Background: the owner lifts a filter basket out of a pool robot and empties it through its hinged floor. This part is the basket's skeleton. Datum: the middle of the basket's underside, x to the rear, z up, in mm.

Requirements:
- Carry two filter panels of 191.7 x 149.7 (front and rear) and two of 95.7 x 149.7 (sides). They are pushed in from inside, and snap round an edge 2.5 thick.
- The floor turns on 3 mm pins at x = 70.2, z = 6.5, held in lugs from y = ±81.3 outward. At the front it has a springy clasp with a window 14.6 wide, whose upper edge is at z = 17.
- A carrying bail turns on 3 mm rivets along x at z = 186.
- A coarse cage hangs inside from a rim of 117 x 213, underside at z = 193.
- Guides in the robot stand 131 apart in x and 227 in y near the bottom. They are ribs 2.4 thick, at y = ±92 to ±94.4 at front and rear, and at x = -9 to -6.6 on both sides.
- Load: 1 kg of wet debris. Pool water, 100,000 a year.

The panels should have as much of the walls as possible, so the frame is little more than four corners and two hoops. Its walls are 130 x 226 mm in plan at the foot, which leaves 0.5 mm a side to the guides. The ribs at the corners stand out 1.2 mm, more than that gap, but they pass 5.6 mm beside the nearest guide. The windows are 192 x 150 and 96 x 150 mm, so each corner keeps 17 mm of wall either way at the foot, and 15 mm at the head, where the walls have leaned in. That angle section, 2.5 mm thick with two small ribs outside, carries the 10 N of debris easily.

Above the windows the walls step in to a collar. Its top, at 193 mm, carries the cage's rim, and its sides leave room for the bail to fold down round it on its two rivets.

At the rear two ears take the floor's pins in 3.25 mm holes. At the front a barb with a sloping underside lets the clasp ride up and snap over it.

PP suits the snaps and the chlorine. The walls lean 0.6 degrees so that the core draws out, and four slides that meet at the corners form the sides. The holes in the ears run across the rear slide's draw, so core pins along y form them, and draw out before that slide opens.

CAD program (FreeCAD, mm):

```python
"""Basket frame."""

import math

import FreeCAD as App
import Part
from FreeCAD import Vector

WALL = 2.5
DRAFT_FREE = 0
FAR = 400  # reach of trimming bodies
PIN_RUN = 3.25
BASKET = (130, 226)
BASKET_HEIGHT = 178
COLLAR_HEIGHT = 193
WINDOW_Z, LONG_WINDOW, SHORT_WINDOW = (20, 170), 192, 96
FLOOR_PIVOT, HANDLE_Z, CLASP_Z = (70.2, 6.5), 186, 17

X, Y, Z = Vector(1, 0, 0), Vector(0, 1, 0), Vector(0, 0, 1)


def pair(*solids):
    """The solids on the right side, and their mirror images on the left."""
    return [*solids, *(s.mirror(Vector(), Y) for s in solids)]


BASKET_LEAN = 0.6
WINDOW_MID, WINDOW_HIGH = sum(WINDOW_Z) / 2, WINDOW_Z[1] - WINDOW_Z[0]


def basket_plan(inset, z, r=9):
    length, width = (v / 2 - inset for v in BASKET)
    r = max(r - inset, 2)
    x, y = length - r, width - r
    centres = [(x, y), (-x, y), (-x, -y), (x, -y)]
    arcs = [Part.makeCircle(r, Vector(cx, cy, z), Z, 90 * k, 90 * k + 90) for k, (cx, cy) in enumerate(centres)]
    edges = []
    for arc, following in zip(arcs, arcs[1:] + arcs[:1]):
        edges += [arc, Part.makeLine(arc.Vertexes[-1].Point, following.Vertexes[0].Point)]
    return Part.Wire(edges)


def basket_body(inset, z0, z1, r=9):
    """The basket plan, true at z0, drawn to z1 and narrowing on the way."""
    lean = (z1 - z0) * math.tan(math.radians(BASKET_LEAN))
    return Part.makeLoft([basket_plan(inset, z0, r), basket_plan(inset + lean, z1, r)], True, True)


def basket_side(k):
    """The foot of wall k (rear, right, front, left) on its inner face; x points outward and z up the wall."""
    turn = App.Placement(Vector(), App.Rotation(Z, 90 * k))
    return turn * App.Placement(Vector(BASKET[k % 2] / 2 - WALL, 0, WALL), App.Rotation(Y, -BASKET_LEAN))


def window(k, w):
    opening = Part.makeBox(5, w, WINDOW_HIGH, Vector(-1, -w / 2, WINDOW_MID - WALL - WINDOW_HIGH / 2))
    opening = opening.makeFillet(3, [e for e in opening.Edges if abs(e.Length - 5) < 1e-6])
    return opening.transformed(basket_side(k).toMatrix())


def basket_room():
    return [basket_body(WALL, WALL, BASKET_HEIGHT - WALL), basket_body(8.7, BASKET_HEIGHT - 4, COLLAR_HEIGHT, 14)]


def floor_pin_holes(d, end=100):
    x, z = FLOOR_PIVOT
    return pair(Part.makeCylinder(d / 2, end - 70, Vector(x, 70, z), Y))


def handle_holes(d, end=70):
    return [Part.makeCylinder(d / 2, end - 50, Vector(s * 50, 0, HANDLE_Z), X * s) for s in (1, -1)]


def peg(z0, z1):
    length, width = (v / 2 for v in BASKET)
    tip = Vector(length, width, z0)
    reach, side = Vector(1, 1, 0).normalize() * 9, Vector(-1, 1, 0).normalize() * 1.5
    plan = Part.makePolygon([tip - reach - side, tip - side, tip + side, tip - reach + side, tip - reach - side])
    return Part.Face(plan).extrude(Vector(0, 0, z1 - z0))


def basket_trim():
    """A rim round the top, and at each corner two ribs with a short peg at head and foot between them."""
    length, width = (v / 2 for v in BASKET)
    skin = basket_body(-1.2, WALL, BASKET_HEIGHT)
    ribs = [
        Part.makeBox(FAR, 2, FAR, Vector(length - 6, width - 13, 0)),
        Part.makeBox(2, FAR, FAR, Vector(length - 13, width - 6, 0)),
    ]
    corner = ribs + [peg(WALL, 24), peg(150, FAR)]
    rim = Part.makeBox(2 * FAR, 2 * FAR, FAR, Vector(-FAR, -FAR, WINDOW_Z[1] + 2))
    room = rim.multiFuse(pair(*corner, *(part.mirror(Vector(), X) for part in corner))).removeSplitter()
    return skin.common(room)


length, (px, pz) = BASKET[0] / 2, FLOOR_PIVOT

frame = basket_body(0, WALL, BASKET_HEIGHT)
collar = basket_body(6.3, BASKET_HEIGHT - 1, COLLAR_HEIGHT, 14)

low, high = Vector(px, 76, pz - 3.2), Vector(px, 76, pz + 3.2)
foot, head = Vector(length - 1, 76, pz - 3.2), Vector(length - 1, 76, pz + 5)
lug = Part.Wire([
    Part.makeLine(foot, low),
    Part.Arc(low, Vector(px + 3.2, 76, pz), high).toShape(),
    Part.makeLine(high, head),
    Part.makeLine(head, foot),
])
lug = Part.Face(lug).extrude(Vector(0, 5, 0))

# barb for the floor's clasp
barb = Part.makePolygon([
    Vector(0.5 - length, -7, CLASP_Z),
    Vector(-length - 1.6, -7, CLASP_Z),
    Vector(-length - 1.6, -7, CLASP_Z - 0.8),
    Vector(0.5 - length, -7, CLASP_Z - 7),
    Vector(0.5 - length, -7, CLASP_Z),
])
barb = Part.Face(barb).extrude(Vector(0, 14, 0))

frame = frame.multiFuse([collar, basket_trim(), *pair(lug), barb]).removeSplitter()
for room in basket_room():
    frame = frame.cut(room)
for k, w in enumerate((LONG_WINDOW, SHORT_WINDOW) * 2):
    frame = frame.cut(window(k, w))
for hole in floor_pin_holes(PIN_RUN) + handle_holes(PIN_RUN):
    frame = frame.cut(hole)

result = frame.removeSplitter()
Part.show(result)
```
